Fitters set the gears in a robot's wrist through a round opening, which then stays shut for years.
- The opening is a machined bore, 116 mm in diameter and 13 deep, with a 0.5 mm chamfer.
- Round it is a flat rim, 146 mm across.
- The rim has three M4 threads, 8 deep, 66 mm from the centre, at −72°, 72° and 180°.
- The wrist swings close to painted work, so the outside must be low and smooth, without corners that collect paint.
- It must keep out paint and splashed water, to IP65, and come off without damage to the seal.
- No load but its own weight.
- 300 a year.

I seal this cover in the bore and not on the rim, so the seal doesn't depend on how hard three small screws pull. A ring 6 mm deep and 115.8 mm across enters the bore. Its groove is 113.6 mm at the bottom and holds a 1.5 mm O-ring, squeezed to 1.2, or 20%.

The disc outside is 144 mm across and only 4 mm thick, with a bevelled edge that a cloth slides over. Its M4 holes are countersunk, so the heads lie flush, and they sit outside the O-ring. The ring is hollowed out to 104 mm, which saves weight at the end of the arm. As the whole shape is round, I turn it from 6061-T6 bar, drill the three holes, tap two threads and paint it with the threads plugged.

After years in the bore the O-ring sticks, and a blade pushed under the disc could cut it. So the disc has two M4 threads right through, 66 mm from the centre at 90° and −90°, outside the O-ring. With the three screws out, two M4 x 16 screws in these threads push on the rim and raise the cover evenly. They reach 12 mm below the disc, and the O-ring is free after 4. The rest of the time M4 x 4 set screws fill the threads flush, with thread sealant so that they don't shake out.

The disc's lower edge stays square, and is only deburred. Even a 0.5 mm chamfer there would leave a notch on the rim that collects paint.

The model, in build123d:

```python
"""Wrist cover."""

import math
from collections import namedtuple
from build123d import *

UP = (0, 0, 1)
EDGE = 0.5
PITCH = {3: 0.5, 4: 0.7, 5: 0.8, 6: 1, 8: 1.25, 10: 1.5, 12: 1.75, 16: 2, 20: 2.5}
CORE_HOLE = {3: 2.5, 4: 3.3, 5: 4.2, 6: 5, 8: 6.8, 10: 8.5, 12: 10.2, 16: 14, 20: 17.5}
CLEAR_HOLE = {3: 3.4, 4: 4.5, 5: 5.5, 6: 6.6, 8: 9, 10: 11, 12: 13.5, 16: 17.5}
SUNK_HEAD = 2.24
DRILL_POINT = 140
Holes = namedtuple("Holes", "face spots d depth through tap thread bore bore_depth sink ream fine point", defaults=(False, 0, 0, 0, 0, 0, 0, 0, DRILL_POINT))
Turned = namedtuple("Turned", "outside inside grooves square", defaults=((), (), ()))  # (diameter, z) outlines; grooves (from diameter, to diameter, z, z); corners that stay square


def sin(angle):
    return math.sin(math.radians(angle))


def cos(angle):
    return math.cos(math.radians(angle))


def polar(radius, angle):
    return radius * cos(angle), radius * sin(angle)


def facing(way, x=0, y=0, z=0):
    return Plane((x, y, z), x_dir=(0, 1, 0) if abs(way[0]) == 1 else (1, 0, 0), z_dir=way)


def steps(start, *lands):
    """The outline of a stepped shaft or bore from (diameter, end) pairs."""
    starts = [start, *(end for _, end in lands)]
    return [point for (d, end), z in zip(lands, starts) for point in ((d, z), (d, end))]


def tapped(face, spots, size, length, through=False):
    return Holes(face, spots, CORE_HOLE[size], length if through else length + 3 * PITCH[size], through, size, length)


def countersunk(face, spots, size, depth):
    return Holes(face, spots, CLEAR_HOLE[size], depth, True, sink=SUNK_HEAD * size)


LID_D = 144
LID_T = 4
LID_SPOTS, LID_MOUTH = [polar(66, angle) for angle in (-72, 72, 180)], 116
JACK_SPOTS = [polar(66, angle) for angle in (90, -90)]  # screws in these threads push on the rim and lift the cover


def lid(outside, mouth):
    return Turned([*steps(-6, (mouth - 0.2, 0)), (outside, 0), (outside, LID_T - 1.5), (outside - 3, LID_T)], [(mouth - 12, -6), (mouth - 12, 0), (0, 0)], [(mouth - 0.2, mouth - 2.4, -4, -2)], [(outside, 0)])  # a chamfer on the rim would collect paint


def lid_holes(spots):
    return countersunk(facing(UP, z=LID_T), spots, 4, LID_T)


WRIST_LID = lid(LID_D, LID_MOUTH)
JACK_THREADS = tapped(facing(UP, z=LID_T), JACK_SPOTS, 4, LID_T, True)


def outline(points, plane=Plane.XY, corner=0):
    shape = Face(Wire.make_polygon([(x, y, 0) for x, y in points]))
    return plane * (shape.fillet_2d(corner, shape.vertices()) if corner else shape)


def drop(a, radius_a, b, radius_b, plane):
    """Two circles and their tangents."""
    way, spread = math.degrees(math.atan2(b[1] - a[1], b[0] - a[0])), math.degrees(math.acos((radius_a - radius_b) / math.dist(a, b)))
    big = [Vector(a) + Vector(polar(radius_a, way + angle)) for angle in (spread, 180, -spread)]
    small = [Vector(b) + Vector(polar(radius_b, way + angle)) for angle in (-spread, 0, spread)]
    return plane * Face(Wire([Edge.make_three_point_arc(*big), Edge.make_line(big[2], small[0]), Edge.make_three_point_arc(*small), Edge.make_line(small[2], big[0])]))


def chamfered(points, square=()):
    """A half section (diameter, z), drawn anticlockwise, with its square outside corners broken, except those listed."""
    broken = []
    for before, point, after in zip(points[-1:] + points, points, points[1:] + points[:1]):
        u, v = Vector((point[0] - before[0]) / 2, point[1] - before[1]), Vector((after[0] - point[0]) / 2, after[1] - point[1])
        size = min(EDGE, 0.4 * u.length, 0.4 * v.length)
        if point[0] and point not in square and size > 0.25 and u.normalized().cross(v.normalized()).Z > 0.999:
            broken += [(point[0] + 2 * size * w.X, point[1] + size * w.Y) for w in (-u.normalized(), v.normalized())]
        else:
            broken.append(point)
    return broken


def eased(outside):
    """A step too low for a chamfer becomes a short cone that leads a bearing on."""
    points = list(outside)
    for k, (a, b) in enumerate(zip(outside, outside[1:])):
        if a[1] == b[1] and abs(a[0] - b[0]) < 1.5:
            low = k if a[0] < b[0] else k + 1
            points[low] = (points[low][0], a[1] + (1 if low > k else -1))
    return points


def half_section(turned):
    low, high = turned.outside[0][1], turned.outside[-1][1]
    inside = list(turned.inside) or [(0, low)]
    return chamfered([*eased(turned.outside), *([(0, high)] if inside[-1][1] < high else []), *inside[::-1]], turned.square)


def spin(points, plane=Plane.XY, mode=Mode.ADD, arc=360):
    """Revolves (diameter, height) points about the plane's z."""
    section = outline([(d / 2, h) for d, h in points], Plane(plane.origin, plane.x_dir, -plane.y_dir))
    return revolve(section, Axis(plane.origin, plane.z_dir), arc, mode=mode)


def band(inner, outer, start, end):
    return [(inner, start), (outer, start), (outer, end), (inner, end)]


def turn(turned):
    spin(half_section(turned))
    for groove in turned.grooves:
        spin(band(*groove), mode=Mode.SUBTRACT)


def point_length(d, angle=DRILL_POINT):
    return d / 2 / math.tan(math.radians(angle / 2))


def hole_shape(holes):
    lands = [(holes.bore, holes.bore_depth)] * bool(holes.bore) + [(holes.tap or holes.ream, holes.thread)] * bool(holes.thread) + [(holes.d, holes.depth)] * (holes.depth > max(holes.thread, holes.bore_depth))
    wall = steps(0, *lands)
    if holes.sink:
        wall = [(holes.sink + 2, -1), (wall[0][0], (holes.sink - wall[0][0]) / 2), *wall[1:]]
    floor = wall[-1][1] + (0 if holes.through or not holes.depth else point_length(holes.d, holes.point))
    return Solid.revolve(outline([(d / 2, -depth) for d, depth in [(0, wall[0][1]), *wall, (0, floor)]], Plane.XZ), 360, Axis.Z)


def spots(holes):
    return [holes.face.location * Pos(x, y) for x, y in holes.spots]


def drill(*patterns):
    add([place * hole_shape(holes) for holes in patterns for place in spots(holes)], mode=Mode.SUBTRACT)


def slot(*cuts):
    for cut in cuts:
        extrude(drop(cut.start, cut.width / 2, cut.end, cut.width / 2, cut.face), cut.depth, -cut.face.z_dir, mode=Mode.SUBTRACT)


def half_tooth(module, count, radius, backlash, shift=0):
    """Half of the angle that a 20 degree involute tooth takes at this radius."""
    pitch = module * count / 2
    press = math.acos(min(pitch * cos(20) / radius, 1))
    thickness = module * (math.pi / 2 + 2 * shift * math.tan(math.radians(20))) - backlash
    return math.degrees(thickness / (2 * pitch) + math.tan(math.radians(20)) - math.radians(20) - math.tan(press) + press)


def cut_teeth(teeth):
    """Spur teeth, with the middle of a tooth on +x."""
    pitch, step = teeth.module * teeth.count / 2, 360 / teeth.count
    root, top = (pitch + (rise + teeth.shift) * teeth.module for rise in (-1.25, 1.1))
    foot = max(root, pitch * cos(20))
    flank = [(r, half_tooth(teeth.module, teeth.count, r, teeth.backlash, teeth.shift)) for r in (foot, (foot + top) / 2, top)]
    left, right = [polar(r, a) for r, a in flank], [polar(r, step - a) for r, a in flank]
    floor = [polar(root, flank[0][1]), polar(root, step - flank[0][1])]
    straight = [(left[2], right[2]), floor] + [(floor[0], left[0]), (floor[1], right[0])] * (foot > root)
    gap = Face(Wire([Edge.make_three_point_arc(*left), Edge.make_three_point_arc(*right), *(Edge.make_line(a, b) for a, b in straight)]))
    extrude([Pos(0, 0, teeth.start) * Rot(0, 0, k * step) * gap for k in range(teeth.count)], teeth.end - teeth.start, UP, mode=Mode.SUBTRACT)


def turned_piece(turned, *patterns, slots=(), teeth=()):
    with BuildPart() as piece:
        turn(turned)
        slot(*slots)
        if patterns:
            drill(*patterns)
        for each in teeth:
            cut_teeth(each)
    return piece.part


result = turned_piece(WRIST_LID, lid_holes(LID_SPOTS), JACK_THREADS)
```
